This part carries everything on a small racing quadcopter. Datum: its centre, x right, y forward, heights from its upper face.

- Motors at (±53, ±53), each on four M2 screws on a 9 mm circle, placed ahead, behind, left and right of the axis. A shaft clip below each needs a 4.5 mm opening.
- Boards on 25.5 and 20 mm squares, M2, centred.
- Posts 3.8 mm across with M2 threads at (±9, 21) and (±10, −24.5).
- Two upright plates, 2 mm thick, centred at x = ±8.1. Their tabs run from y = 26.8 to 31.5, reach 2.8 mm down and must hold by themselves.

Each motor lifts 4 N and may take a 50 N knock. A strapped battery pulls 7.7 N from below. Motor wires lie on top. Stay inside 140 mm square and under 16 g. We need 3,000 a year. Our mill can't take carbon or glass-fibre sheet; an outside cutter may later.

Everything mates on one plane, so this is a single plate, drilled and routed from 3 mm phenolic laminate. The same outline can be cut in carbon later.

The arms are 4.5 mm wide. A brace on each side joins the front and rear arms against sideways swing, and the window it leaves passes the battery strap. The controller holes fall on the arms' centrelines. At the rear they leave about 3.2 mm of sheet across the arm, which full thrust loads to 4 × 57 / 4.8 = 48 MPa.

The 50 N knock is not met: 50 × 26.5 / 6.75 = 196 MPa just outside the brace, about twice what phenolic bears. The rear controller holes are worse: up to 50 × 57 / 4.8 = 594 MPa, less whatever the brace passes to the other arm. That needs carbon with fibres along the arms. As 594 MPa is about all that woven carbon sheet bears, a carbon plate must first take the 50 N at a rear motor.

The tab slots are 2.05 mm wide and 4.66 mm long, so a 4.7 mm tab presses in by 0.04 mm. Their corners are relieved for the round cutter and their mouths chamfered 0.3 mm. The upper edges are broken by 0.25 mm for the wires.

The model, in CadQuery:

```python
"""Bottom plate. Body, four arms, two braces and four motor pads in one piece.

Z0 is the lower face; the brief's heights count from the upper face, at Z3.
"""

import math
import cadquery as cq

CLEAR_D = 2.2  # ISO 273, fine
WHEELBASE = 150  # motor to motor, on the diagonal
ARM_ANGLE = 45  # true X
MOTOR_PCD, MOTOR_HOLE_ANGLE = 9, 45  # 1404 motor: 4 x M2, turned to the arm
MOTOR_CLIP_D = 4.5  # clears the clip on the motor's shaft
CONTROLLER_PITCH = 25.5  # flight controller: 25.5 x 25.5, M2
VIDEO_PITCH = 20  # video unit: 20 x 20, M2
CAMERA_BAY = 14.2  # nano flight camera, 14 wide
FRONT_POST = (9, 21)
REAR_POST = (10, -24.5)
BOTTOM_T = 3
EDGE_BREAK = 0.25  # upper edge of the outline and of the windows, where wires lie
ARM_W = 4.5
ARM_ROOT_W = 4.7  # wider inside the brace
BRACE_MEETS = 48.5  # along the arm, from the centre
BRACE_BLEND_R = 1.5
BRACE_KNEE = (19.8, 0, BRACE_BLEND_R)
PAD = [(0, 14.8, 2.3), (4.3, 7.6, 5), (7.1, 5.1, 0.7), (4.7, 0.3, 8), (7.2, -5.6, 2.4), (ARM_W / 2, -8.2, 1.3)]  # tip to neck: across and along the arm, from the motor's axis
OVAL_AT, OVAL_W, OVAL_SIDE_R, OVAL_END_R = 6.7, 3.2, 3.75, 1.1  # opening in the pad's nose
NOSE_IN_X, NOSE_OUT_X, NOSE_Y, NOSE_ROOT_R = 4.7, 11.9, 34.2, 2.2
NOSE = [(NOSE_IN_X, 21.4, 2.5), (NOSE_IN_X, NOSE_Y, 1.2), (11.3, NOSE_Y, 1.2), (NOSE_OUT_X, 29, 10)]
TAIL_ROOT_X, TAIL_ROOT_R = 10.3, 1.9
TAIL = [(TAIL_ROOT_X, -21, 2), (13.8, -23.7, 1.5), (7.3, -31.9, 1.9)]
TAIL_NOTCH = (0, -15.5, 1.7)
WAIST = (8, 6.3, 1)  # side of the body, inside the brace
ARM_ROOT_AT, ARM_ROOT_R = 16, 5  # along the arm, where it flares into the body
BRACE_INNER_KNEE = (16, 0, 3)
BRACE_WINDOW_TIP, BRACE_WINDOW_R = 37.5, 1  # along the arm
CENTRE_HOLE_D = 7.5
FRONT_WINDOW = [(2.2, 18.8, 1.9), (6.5, 18.8, 2.1), (6.5, 10.3, 3), (2.2, 4.8, 1)]
REAR_WINDOW = [(4.4, -7.3, 1), (6.5, -16.8, 1.2)]
REAR_WINDOW_CUSP = (0, -14.5, 4)
SIDE_T = 2  # set to each lot of sheet as measured; the slots follow it
LOWER_TAB = (26.8, 31.5)  # from y, to y
TAB_PLAY = 0.05  # of a tab in its slot
TAB_PRESS = 0.04  # the lower tab is this much longer than its slot
LOWER_SLOT_LEAD = 0.3
SLOT_LEAD_R = 0.5  # in the chamfer's corners
RELIEF_D, RELIEF_IN = 1, 0.2  # drilled in each square inside corner
SIDE_X = (CAMERA_BAY + SIDE_T) / 2


def pair(x, y):
    """A place on the left and on the right."""
    return [(-x, y), (x, y)]


FRONT_POSTS, REAR_POSTS = pair(*FRONT_POST), pair(*REAR_POST)
POSTS = FRONT_POSTS + REAR_POSTS


def rounded(corners):
    """The closed profile through a list of corners, each with its radius."""
    points = [cq.Vector(x, y) for x, y, _ in corners]
    path = cq.Workplane("XY")
    for i, corner in enumerate(points):
        r = corners[i][2]
        back = (points[i - 1] - corner).normalized()
        ahead = (points[(i + 1) % len(points)] - corner).normalized()
        half_angle = back.getAngle(ahead) / 2
        reach = r / math.tan(half_angle)
        start, end = corner + back * reach, corner + ahead * reach
        middle = corner + (back + ahead).normalized() * (r / math.sin(half_angle) - r)
        path = path.lineTo(start.x, start.y) if i else path.moveTo(start.x, start.y)
        path = path.threePointArc((middle.x, middle.y), (end.x, end.y))
    return path.close()


def both_halves(half):
    """The corners of a right half, then those of the left half on the way back."""
    return half + [(-x, y, r) for x, y, r in reversed(half) if x]


def to_rear(corners):
    """Corners of the front half, as they follow in the rear half."""
    return [(x, -y, r) for x, y, r in reversed(corners)]


def on_arm(across, along, radius):
    """A corner on the front right arm; across counts toward the brace."""
    c, s = math.cos(math.radians(ARM_ANGLE)), math.sin(math.radians(ARM_ANGLE))
    return (along * c + across * s, along * s - across * c, radius)


def arm_root(x, radius):
    """The corner where the front right arm's free edge reaches x."""
    angle = math.radians(ARM_ANGLE)
    return (x, x * math.tan(angle) + ARM_W / 2 / math.cos(angle), radius)


def tab_slot(tab, end_play, lead):
    """The room for a camera plate's tab, on the centre line: a slot with relieved corners, which runs up from its chamfered mouth at Z0."""
    width, length = SIDE_T + TAB_PLAY, tab[1] - tab[0] + end_play
    centre = (0, sum(tab) / 2, 0)
    slot = (
        cq.Workplane("XY", origin=centre)
        .rect(width, length)
        .extrude(BOTTOM_T)
        .rarray(width - 2 * RELIEF_IN, length - 2 * RELIEF_IN, 2, 2)
        .circle(RELIEF_D / 2)
        .extrude(BOTTOM_T)
    )
    mouth = cq.Sketch().rect(width + 2 * lead, length + 2 * lead).vertices().fillet(SLOT_LEAD_R + lead)
    return slot.union(cq.Workplane("XY", origin=centre).placeSketch(mouth).extrude(lead, taper=45))


def pad_openings():
    """The holes of a motor pad, about the motor's axis, with the nose toward +X."""
    side_y = OVAL_SIDE_R - OVAL_W / 2  # centres of the side arcs, off the axis
    end_x = math.sqrt((OVAL_SIDE_R - OVAL_END_R) ** 2 - side_y**2)  # centres of the end arcs, from the oval's
    stretch = OVAL_SIDE_R / (OVAL_SIDE_R - OVAL_END_R)
    x, y = end_x * stretch, side_y * (stretch - 1)  # where the arcs meet
    return (
        cq.Workplane("XY")
        .moveTo(OVAL_AT - x, y)
        .threePointArc((OVAL_AT, OVAL_W / 2), (OVAL_AT + x, y))
        .threePointArc((OVAL_AT + end_x + OVAL_END_R, 0), (OVAL_AT + x, -y))
        .threePointArc((OVAL_AT, -OVAL_W / 2), (OVAL_AT - x, -y))
        .threePointArc((OVAL_AT - end_x - OVAL_END_R, 0), (OVAL_AT - x, y))
        .close()
        .moveTo(0, 0)
        .circle(MOTOR_CLIP_D / 2)
        .polarArray(MOTOR_PCD / 2, MOTOR_HOLE_ANGLE, 360, 4)
        .circle(CLEAR_D / 2)
        .extrude(BOTTOM_T)
    )


pad = [(-u, v, r) for u, v, r in reversed(PAD) if u] + PAD
arm = [on_arm(u, WHEELBASE / 2 + v, r) for u, v, r in pad] + [on_arm(ARM_W / 2, BRACE_MEETS, BRACE_BLEND_R)]
outline = (NOSE + [arm_root(NOSE_OUT_X, NOSE_ROOT_R)] + arm + [BRACE_KNEE]
           + to_rear([arm_root(TAIL_ROOT_X, TAIL_ROOT_R)] + arm) + TAIL + [TAIL_NOTCH])
root_edge = ARM_ROOT_W - ARM_W / 2
window = [WAIST, on_arm(root_edge, ARM_ROOT_AT, ARM_ROOT_R), on_arm(root_edge, BRACE_WINDOW_TIP, BRACE_WINDOW_R)]

plate = rounded(both_halves(outline)).extrude(BOTTOM_T)

# windows
for corners in (window + [BRACE_INNER_KNEE] + to_rear(window), FRONT_WINDOW):
    opening = rounded(corners).extrude(BOTTOM_T)
    plate = plate.cut(opening).cut(opening.mirror("YZ"))
plate = plate.cut(rounded(both_halves(REAR_WINDOW + [REAR_WINDOW_CUSP])).extrude(BOTTOM_T))
plate = plate.cut(cq.Workplane("XY").circle(CENTRE_HOLE_D / 2).extrude(BOTTOM_T))
plate = plate.faces(">Z").edges().chamfer(EDGE_BREAK)

# motor faces
openings = pad_openings().val()
plate = plate.cut(
    cq.Workplane("XY")
    .polarArray(WHEELBASE / 2, ARM_ANGLE, 360, 4)
    .eachpoint(lambda loc: cq.Compound.makeCompound(pad_solids).moved(loc))
) if (pad_solids := openings.Solids()) else plate

# board patterns and standoff holes
for pitch in (CONTROLLER_PITCH, VIDEO_PITCH):
    plate = plate.cut(cq.Workplane("XY").rarray(pitch, pitch, 2, 2).circle(CLEAR_D / 2).extrude(BOTTOM_T))
plate = plate.cut(cq.Workplane("XY").pushPoints(POSTS).circle(CLEAR_D / 2).extrude(BOTTOM_T))

# the camera plates are pressed in from above
slot = tab_slot(LOWER_TAB, -TAB_PRESS, LOWER_SLOT_LEAD).rotate((0, 0, 0), (0, 1, 0), 180)
for x, y in pair(SIDE_X, 0):
    plate = plate.cut(slot.translate((x, y, BOTTOM_T)))

result = plate
```
